Inside a toy launcher, a sliding tube pushes each gel bead from the feed into the barrel, shuts the feed, and then carries the air that fires the bead.

Datum: the front end of the pump, on the axis; x to the rear.

- It slides in a plastic bore of 8.15 mm, from x = -18.1 to 0. The bore's rear mouth has a chamfer of 0.3 mm, which leaves room for a ramp on the tube.
- Forward, it presses on a soft O-ring of 7 mm inside and 10 mm outside, just ahead of x = -18.1.
- Beads of up to 7.3 mm drop through an 8.4 mm hole at x = -12. The tube draws back 10.2 mm to let one in.
- A rubber washer with an 8.5 mm hole lies from x = 0 to 1.5. Air must not pass round the tube there when it is forward. The piston lands on the washer's rear face.
- A finger from the left moves the tube. It is 1.45 mm wide, starts at x = -14.5 and is hollowed to 6.75 mm; it pushes with up to 1.8 N.
- 3.5 strokes a second, wet, without grease; 100,000 a year.

It slides wet and dry against plastic thousands of times, so it is acetal.

The tube is 8 mm outside and runs from x = -18.4 to 1.3. Its tip enters the O-ring by 0.3 mm, and its tail stays 0.2 mm short of the piston. Drawn back, it leaves 8.0 mm of the feed open for a 7.3 mm bead.

The bore is 4.8 mm at the tip, small enough for the bead to sit on, and widens to 5.1 mm at the tail so that its core pin draws. A groove 1.6 mm wide and 6.6 mm across takes the finger. About 0.85 mm of wall remains under it, ample for 1.8 N.

The shank passes the washer freely. Only a short land of 8.5 mm at the tail fills its hole, at the very end of the stroke, so the return spring needn't fight rubber all the way. Land and hole have the same size, so how well they seal must be tested.

CAD program (CadQuery, mm):

```python
"""Nozzle. Pushes one bead past the feed and through the O-ring, shuts the feed, and leads the air behind the bead; the axis is x, through the origin, and the front end of the pump lies at x = 64."""

import math
import cadquery as cq

NOZZLE_D = 8
NOZZLE_BORE = 4.8
NOZZLE_X = (45.6, 65.3)
NOZZLE_GROOVE = (49.4, 51, 6.6)  # x from, to; diameter
NOZZLE_LAND = (63.7, 64.4, 8.5)  # on its tail: x at which the ramp begins and ends; diameter


def turned(profile):
    """A profile (x, r) revolved about x."""
    return cq.Workplane("XY").polyline(profile).close().revolve(360, (0, 0, 0), (1, 0, 0))


(tip, tail), (x0, x1, root), r = NOZZLE_X, NOZZLE_GROOVE, NOZZLE_D / 2
ramp, land, land_d = NOZZLE_LAND
nozzle = turned([(tip, 0), (tip + 0.05, r - 0.25), (tip + 0.3, r), (x0 - 0.02, r), (x0, root / 2), (x1, root / 2), (x1 + 0.02, r),
                 (ramp, r), (land, land_d / 2), (tail - 0.35, land_d / 2), (tail - 0.05, land_d / 2 - 0.3), (tail, 0)])

bore_r = NOZZLE_BORE / 2
draft = (tail - tip) * math.tan(math.radians(0.5))
bore = turned([(tip, 0), (tip, bore_r), (tail, bore_r + draft), (tail, 0)])

result = nozzle.cut(bore)
```
